We need the palm-side cover of a prosthetic hand, 25 a year, with no money for a mould. It goes on over fitted fingers and wrist, before the thumb.

Datum: wrist axis; x to the fingers, y to the thumb, z out of the palm; mm. It meets the back cover at z = −6 on this outline, corners rounded 5 to 14: (0,−23) (6.5,−49) (102,−48.5) (102.5,−30.5) (112,−27) (112.5,−8.5) (118.5,−4) (118.5,13) (116,19) (116,37.5) (96,34.5) (64.5,60) (39,36.5) (27.5,48) (0,17).

- Through the front: 16 mm knuckles at y/z 26/8, 4.5/8, −17/10, −39/11.
- Through the rear: an 18 mm neck at 0/0, a 6 mm grommet at −18.5/−3.
- M2-threaded posts, tops at z = 16.3: (14,1.5), (110.3,8.3).
- Inside: drives to z = 16.3; for y below −3, parts to 19.3. A drive's 3 mm screw head, lying along x at y/z 24.8/−1, ends at x = 10.4. The knuckle bar has a square corner at (113,32.4,16.3).
- The thumb's arm swings from upward to outward about an axis through (73,41,5), 37 degrees from x toward −y. It spans −13 to 8 along it, 14 wide. From 18 mm off the axis it carries the thumb's root, 21 wide, from −5 to 24. Inside the cover, its shaft ends at −17.9 in a 5 mm head that turns with it, next to a fixed lug that starts at −16.5 and is 13 wide.

With 25 covers a year and no mould, I print this one from PA12 powder. That also allows inside bosses and openings in any direction.

The wall is 1.5 mm, but 1 mm at three places where it would come too near the parts inside, and only 0.9 mm under the shallow dimple in the pad. The top has two levels: 19 mm over the thumb side, where nothing beneath stands above 16.3 mm, and a pad at 22.5 mm over the taller parts. This leaves 1.2 mm and 1.7 mm inside. Outside, the pad stays 0.5 mm below the thumb's root, which stands at z = 23 when the arm points upward.

Openings for knuckles, neck and grommet all run down to the seam, so the cover drops straight over the fitted fingers and wrist. The knuckle slots are 16.8 mm wide, 0.4 mm clear on each side.

The thumb's window runs round the corner from top to side, as the arm does, with 1 mm spare at each end of the arm. Beyond the window, a side wall of 1.5 mm would pass only 0.17 mm from the shaft's head and 0.3 mm from the lug's corner. That is too near, as the print can be 0.3 mm out. So this wall is thinned from inside to 1 mm, from the window to 15 mm past the corner at (64.5,60) and from the seam up to z = 12. That leaves 0.67 mm and 0.8 mm.

At 1.5 mm, two more places would be too near. The wall between (27.5,48) and (0,17) would pass 0.11 mm from the drive's screw head, and the rounding under the top edge at (116,37.5) would pass 0.28 mm from the knuckle bar's corner. Both are thinned from inside to 1 mm as well: the first from 8 to 20 mm past the corner at (0,17), from the seam up to z = 3; the second within 10 mm of its corner, from z = 12 up, top included. That leaves 0.61 mm and 0.78 mm.

Two bosses, 6 mm thick, stand on the posts, so the M2 screws press on solid nylon and not on the thin top. Their heads sit in shallow recesses that can take a cap. The holes are 2.4 mm to allow for printing tolerance.

The model, in FreeCAD:

```python
"""Palm cover."""

import math
import FreeCAD as App
import Part
from FreeCAD import Vector

SUNK_HEAD = 2.24  # ISO 10642: head diameter over thread diameter
LINK_D = 16
KNUCKLE_L = 17
KNUCKLES = {"index": (130, 26, 8), "middle": (132, 4.5, 8), "ring": (126, -17, 10), "little": (116, -39, 11)}
BAR_TOP = 8.3
NECK_D = 18
LEAD_AT = (-18.5, -3)
GROMMET_D = 6
PILLAR_D, PILLAR_TOP = 5, KNUCKLES["middle"][2] + BAR_TOP
SEAM = -6
PALM_TOP = 19
PAD_TOP = 22.5
WALL = 1.5
# Thinned from inside, for room beside the thumb's shaft and lug, the drive's screw head and the knuckle bar's corner: x, y and z from, to
THIN_WALL, THIN_AT = 1, [(54, 70, 47, 62, SEAM, 12), (4, 16, 22, 31, SEAM, 3), (106, 118, 27.5, 39, 12, PALM_TOP)]
PALM_EDGE_R = 4.5
OUTLINE = [(0, -23, 8, 0, 0), (6.5, -49, 8, 0, 1), (102, -48.5, 6, 0, 0.5), (102.5, -30.5, 5, 0, 0), (112, -27, 5, 0, 0), (112.5, -8.5, 5, 0, 0), (118.5, -4, 5, 0, 0), (118.5, 13, 5, 0, -1), (116, 19, 5, 0, -2), (116, 37.5, 6, 0, -9.5),
           (96, 34.5, 5, -2, -7), (64.5, 60, 6, 1, -8), (39, 36.5, 6, 0, -6), (27.5, 48, 7, 1, -7), (0, 17, 14, 0, -4)]
PAD_EDGE = [(118.5, 10, 5), (88, 29, 10), (60, 28, 10), (0, 0, 6)]
PALM_SCREWS, RECESS_D, RECESS_DEEP = [(14, 1.5), (110.3, 8.3)], (9, 7), 1.2
PALM_DIMPLE, DIMPLE_DEEP = [(85, 12, 1.5), (102, 12.5, 1.2), (100, 16.5, 1.5), (88, 21, 2)], 0.6
PALM_DOTS = [((59.6, 55.5, 3), (0.68, -0.73, 0)), ((111, 37.5, 16), (0, -1, -0.5))]
COVER_HOLE_D = 2.4  # ISO 273, medium, for M2 in the sintered covers
WINDOW_X, WINDOW_Y = (-14, 9), -10
SWING_AT = (73, 41, 5)
SWING_SLANT = -37
X = Vector(1, 0, 0)
Z = Vector(0, 0, 1)


def directions(before, here, after):
    """The ways into and out of a corner."""
    a = (Vector(here[0], here[1], 0) - Vector(before[0], before[1], 0)).normalize()
    b = (Vector(after[0], after[1], 0) - Vector(here[0], here[1], 0)).normalize()
    return a, b


def outline(corners, z=0):
    """A flat face at height z from (u, v, corner radius)."""
    arcs = []
    for before, here, after in zip(corners[-1:] + corners, corners, corners[1:] + corners[:1]):
        a, b = directions(before, here, after)
        point, radius = Vector(here[0], here[1], z), here[2]
        half = a.getAngle(b) / 2
        setback = radius * math.tan(half)
        middle = point + (b - a).normalize() * (radius / math.cos(half) - radius)
        arcs.append((point - a * setback, middle, point + b * setback))
    edges = []
    for arc, following in zip(arcs, arcs[1:] + arcs[:1]):
        edges.append(Part.Arc(*arc).toShape())
        edges.append(Part.LineSegment(arc[2], following[0]).toShape())
    return Part.Face(Part.Wire(edges))


def oblong(u0, u1, v0, v1, radius):
    return outline([(u0, v0, radius), (u1, v0, radius), (u1, v1, radius), (u0, v1, radius)])


def inset(corners, by):
    """An anticlockwise outline of (u, v, radius), moved inward."""
    moved = []
    for before, here, after in zip(corners[-1:] + corners, corners, corners[1:] + corners[:1]):
        a, b = directions(before, here, after)
        point = Vector(here[0], here[1], 0) + Z.cross(a + b) * (by / (1 + a.dot(b)))
        moved.append((point.x, point.y, here[2] - math.copysign(1, a.cross(b).z) * by))
    return moved


def block(x0, x1, y0, y1, z0, z1):
    return Part.makeBox(x1 - x0, y1 - y0, z1 - z0, Vector(x0, y0, z0))


def hole(at, way, d, depth, lead=0):
    """A hole from at, going that way, with a 45 degree lead-in."""
    drill = Part.makeCylinder(d / 2, depth, at, way)
    if lead:
        drill = drill.fuse(Part.makeCone(d / 2 + lead, d / 2, lead, at, way))
    return drill


def sunk_hole(at, way, size, depth, d):
    return hole(at, way, d, depth, (SUNK_HEAD * size - d) / 2)


def arch(x, y, z, d, length):
    """An opening along x, round about (y, z) at the top and open down through the seam."""
    r, bottom = d / 2, SEAM - 1
    left, right = Vector(x, y - r, z), Vector(x, y + r, z)
    edges = [
        Part.LineSegment(left, Vector(x, y - r, bottom)).toShape(),
        Part.LineSegment(Vector(x, y - r, bottom), Vector(x, y + r, bottom)).toShape(),
        Part.LineSegment(Vector(x, y + r, bottom), right).toShape(),
        Part.Arc(right, Vector(x, y, z + r), left).toShape(),
    ]
    return Part.Face(Part.Wire(edges)).extrude(X * length)


def palm_body(wall):
    """The palm's skin, or the room that lies wall inside it."""
    levels = []
    for corners, top in ((OUTLINE, PALM_TOP), (OUTLINE[:7] + PAD_EDGE, PAD_TOP)):
        level = outline(inset(corners, wall), SEAM).extrude(Z * (top - wall - SEAM))
        rim = [e for e in level.Edges if e.CenterOfMass.z > top - wall - 0.01]
        levels.append(level.makeFillet(PALM_EDGE_R - wall, rim))
    return levels[0].fuse(levels[1]).removeSplitter()


part = palm_body(0).cut(palm_body(WALL))
thin_room = palm_body(THIN_WALL)
for place in THIN_AT:
    part = part.cut(thin_room.common(block(*place)))
part = part.removeSplitter()

for at, d in zip(PALM_SCREWS, RECESS_D):
    pillar = Part.makeCylinder((PILLAR_D + 1) / 2, PAD_TOP - PILLAR_TOP, Vector(*at, PILLAR_TOP), Z)
    eye = Part.makeCylinder((d + 4) / 2, 0.5 + RECESS_DEEP + WALL, Vector(*at, PAD_TOP + 0.5), -Z)
    eye = eye.makeFillet(1.2, [e for e in eye.Edges if e.CenterOfMass.z > PAD_TOP + 0.4])
    part = part.fuse([pillar, eye]).removeSplitter()
    part = part.cut(hole(Vector(*at, PAD_TOP + 0.5), -Z, d - 1, RECESS_DEEP + 0.5, 0.6))
    part = part.cut(sunk_hole(Vector(*at, PAD_TOP - RECESS_DEEP), -Z, 2, 10, COVER_HOLE_D))

part = part.cut(outline(PALM_DIMPLE, PAD_TOP - DIMPLE_DEEP).extrude(Z * 2))

window = oblong(*WINDOW_X, WINDOW_Y, 20, 2).extrude(Z * 40)
window.Placement = App.Placement(Vector(*SWING_AT[:2], SEAM), App.Rotation(Z, SWING_SLANT))
part = part.cut(window)

for x, y, z in KNUCKLES.values():
    part = part.cut(arch(x - KNUCKLE_L - 0.3, y, z, LINK_D + 0.8, KNUCKLE_L))

# Openings for neck and grommet; they run down to the seam
for (y, z), d in (((0, 0), NECK_D), (LEAD_AT, GROMMET_D)):
    part = part.cut(arch(-1, y, z, d + 0.6, WALL + 2))

for at, way in PALM_DOTS:
    part = part.cut(hole(Vector(*at) - Vector(*way), Vector(*way), 1.2, 5))

result = part.removeSplitter()
Part.show(result)
```
